Ordinary SATA data and power leads plug onto this part, which carries 22 flat contacts. Take x from the middle, y up from the tongues' contact face and z forward from the wall where leads stop. The tongues are 1.23 mm thick and 4.9 mm long, from x −16.695 to 3.875 and 6.285 to 16.695; keys 1.15 mm wide on their facing sides reach y −1.17. Leads' guides need a channel 2.1 mm high about y 0, out to x ±20.55, and 1.7 mm deeper than the wall. Recesses 2.4 mm square and 0.15 mm deep lie on top at x −10.795, −3.175 and 12.065. Contacts are 0.84 x 0.25 mm, at 1.27 mm pitch from x −15.875 to 1.905 and 8.255 to 15.875, with tips at z 3.9 or 4.4. The board lies at y −2.2, with 1.3 mm peg holes at x ±20.3, z −3.6. A moulded bar grips everything behind z −1. Leads pull 45 N; a hand presses 30 N on a tongue's tip. Yearly: 200,000, V-0.

The thin tongues decide the material. With 30 N at the tip of the narrower one, and only the plastic above the contact grooves counted, less the recess, stress is 30 x 4.9 / 1.49 = 99 MPa. PPS-GF40 bears that and meets V-0.

The part is injection moulded along the tongues. Two slides form the tongues, recesses and pegs, so the tongues keep their thickness without draft.

Grooves 0.86 x 0.27 mm run through a 2.5 mm rear wall and along each tongue. They leave the contacts 0.02 mm below its face, where a lead cannot catch their tips. Small funnels at the back guide the contacts in.

Channelled arms at both ends steer the leads. Behind the wall, ears stand 1 mm proud on each side and lock into the bar: 45 N over 2 x 1 x 4 mm is 5.6 MPa. Hexagonal pegs under the ears crush into the board.

CAD program (FreeCAD, mm):

```python
"""Plug housing."""

import math

import FreeCAD as App
import Part
from FreeCAD import Vector

PITCH = 1.27
ROW_GAP = 6.35
ROW_L = 20 * PITCH + ROW_GAP
PIN_X = {f"P{15 - i}": -ROW_L / 2 + i * PITCH for i in range(15)} | {f"S{1 + i}": ROW_L / 2 - i * PITCH for i in range(7)}
KEY_X = PIN_X["P1"] + ROW_GAP / 2
LONG_PINS = ["S1", "S4", "S7", "P3", "P4", "P5", "P6", "P7", "P10", "P12", "P13"]
DETENT_X = [PIN_X[pin] for pin in ("P11", "P5", "S4")]  # recesses in the back of a tongue, and the nubs that catch in them
DRAFT = 0.5
PEG_HOLE = 1.3
PEG_D, PEG_L, PEG_EDGE = PEG_HOLE + 0.08, 1.2, 0.2
PLUG_L, PLUG_H = 42.7, 4
PLUG_TOP = 1.8
POWER_W, SIGNAL_W, TONGUE_GAP, TONGUE_T, TONGUE_L, LEAD_IN = 20.57, 10.41, 2.41, 1.23, 4.9, 0.3
KEY_W, KEY_H = 1.15, 2.4
ARM_W, ARM_EDGE, ARM_R, GUIDE_SPAN, GUIDE_H, POCKET_W = 2.7, 0.2, 0.5, 41.1, 2.1, 2.9
FOOT_H, FOOT_L, FOOT_PROUD = 1.2, 1.7, 0.7  # the far foot mirrors the near one
RECESS_W, RECESS_L, RECESS_DEPTH = 2.4, 2.4, 0.15
WALL_T, POCKET_DEPTH, EAR_Z, EAR_L, EAR_W, EAR_OUT, PLUG_PEG_SPAN, PLUG_PEG_Z = 2.5, 1.7, -2, 2.4, 3.4, 1, 40.6, -3.6
PLUG_BOTTOM = PLUG_TOP - PLUG_H
BLADE_T = 0.25
BLADE_W = 0.84
BLADE_PLAY = 0.02
FUNNEL = 0.08
LONG_Z = 4.4
SHORT_Z = 3.9

mid_y = (PLUG_TOP + PLUG_BOTTOM) / 2
arm_span = PLUG_L - ARM_W


def tapered_block(width, height, length, taper, centre):
    """Block on a rectangle about centre, narrowing along Z; a negative length goes down."""
    x, z, depth = width / 2, height / 2, abs(length)
    inset = depth * math.tan(math.radians(taper))
    block = Part.makeWedge(-x, 0, -z, inset - z, inset - x, x, depth, z, z - inset, x - inset)
    turn = 90 if length > 0 else -90
    return block.rotated(Vector(0, 0, 0), Vector(1, 0, 0), turn).translated(centre)


# rear wall
housing = Part.makeBox(PLUG_L, PLUG_H, WALL_T, Vector(-PLUG_L / 2, PLUG_BOTTOM, -WALL_T))

# guide arms
arms = [
    tapered_block(ARM_W, PLUG_H, TONGUE_L, DRAFT, Vector(side * arm_span / 2, mid_y, 0))
    for side in (-1, 1)
]
housing = housing.multiFuse(arms).removeSplitter()
arm_roots = [
    edge
    for edge in housing.Edges
    if abs(edge.CenterOfMass.z) < 0.01
    and abs(abs(edge.CenterOfMass.x) - (arm_span - ARM_W) / 2) < 0.01
]
housing = housing.makeFillet(ARM_R, arm_roots)
# the guide opening is widest at the front
guide = tapered_block(GUIDE_SPAN, GUIDE_H, TONGUE_L, -DRAFT, Vector(0, 0, 0))
housing = housing.cut(guide).removeSplitter()
arm_tips = [face for face in housing.Faces if face.CenterOfMass.z > TONGUE_L - 0.01]
housing = housing.makeChamfer(ARM_EDGE, [edge for face in arm_tips for edge in face.Edges])

additions = []
for side in (-1, 1):
    # feet
    foot_corner = Vector(side * arm_span / 2 - ARM_W / 2, PLUG_BOTTOM - FOOT_H, FOOT_PROUD - FOOT_L)
    additions.append(Part.makeBox(ARM_W, FOOT_H + ARM_EDGE, FOOT_L, foot_corner))

    # ears: they stand on the board and key into the body
    ear_x = side * (PLUG_L + 2 * EAR_OUT - EAR_W) / 2
    additions.append(Part.makeBox(EAR_W, PLUG_H, EAR_L, Vector(ear_x - EAR_W / 2, PLUG_BOTTOM, EAR_Z - EAR_L)))

    peg_x = side * PLUG_PEG_SPAN / 2
    corners = [
        Vector(
            peg_x + PEG_D / 2 * math.cos(math.radians(60 * i)),
            PLUG_BOTTOM,
            PLUG_PEG_Z + PEG_D / 2 * math.sin(math.radians(60 * i)),
        )
        for i in range(6)
    ]
    peg = Part.Face(Part.makePolygon(corners + corners[:1])).extrude(Vector(0, -PEG_L, 0))
    peg_end = min(peg.Faces, key=lambda face: face.CenterOfMass.y)
    additions.append(peg.makeChamfer(PEG_EDGE, peg_end.Edges))

# L-shaped tongues; slides form them, so they have no draft
for way, width in ((-1, POWER_W), (1, SIGNAL_W)):
    root = KEY_X + way * TONGUE_GAP / 2
    outline = Part.makePolygon([
        Vector(root, TONGUE_T, 0),
        Vector(root + way * width, TONGUE_T, 0),
        Vector(root + way * width, 0, 0),
        Vector(root + way * KEY_W, 0, 0),
        Vector(root + way * KEY_W, TONGUE_T - KEY_H, 0),
        Vector(root, TONGUE_T - KEY_H, 0),
        Vector(root, TONGUE_T, 0),
    ])
    tongue = Part.Face(outline).extrude(Vector(0, 0, TONGUE_L))
    tongue_end = max(tongue.Faces, key=lambda face: face.CenterOfMass.z)
    additions.append(tongue.makeChamfer(LEAD_IN, tongue_end.Edges))

housing = housing.multiFuse(additions).removeSplitter()

# blade grooves, each with a funnel in the rear face
groove_w, groove_t = BLADE_W + BLADE_PLAY, BLADE_T + BLADE_PLAY
grooves = []
funnels = []
for pin, x in PIN_X.items():
    end_z = LONG_Z if pin in LONG_PINS else SHORT_Z
    grooves.append(
        Part.makeBox(groove_w, groove_t, WALL_T - FUNNEL + end_z, Vector(x - groove_w / 2, 0, FUNNEL - WALL_T))
    )
    funnels.append(
        tapered_block(groove_w + 2 * FUNNEL, groove_t + 2 * FUNNEL, FUNNEL, 45, Vector(x, groove_t / 2, -WALL_T))
    )

# recesses for a lead's nubs; they end at the wall
recesses = [
    Part.makeBox(RECESS_W, RECESS_DEPTH, RECESS_L, Vector(x - RECESS_W / 2, TONGUE_T - RECESS_DEPTH, 0))
    for x in DETENT_X
]

# pockets for the tips of a mate's guide posts
pockets = [
    tapered_block(POCKET_W, GUIDE_H, -POCKET_DEPTH, DRAFT, Vector(side * (GUIDE_SPAN - POCKET_W) / 2, 0, 0))
    for side in (-1, 1)
]

result = housing.cut(grooves).cut(funnels).cut(recesses).cut(pockets).removeSplitter()
Part.show(result)
```
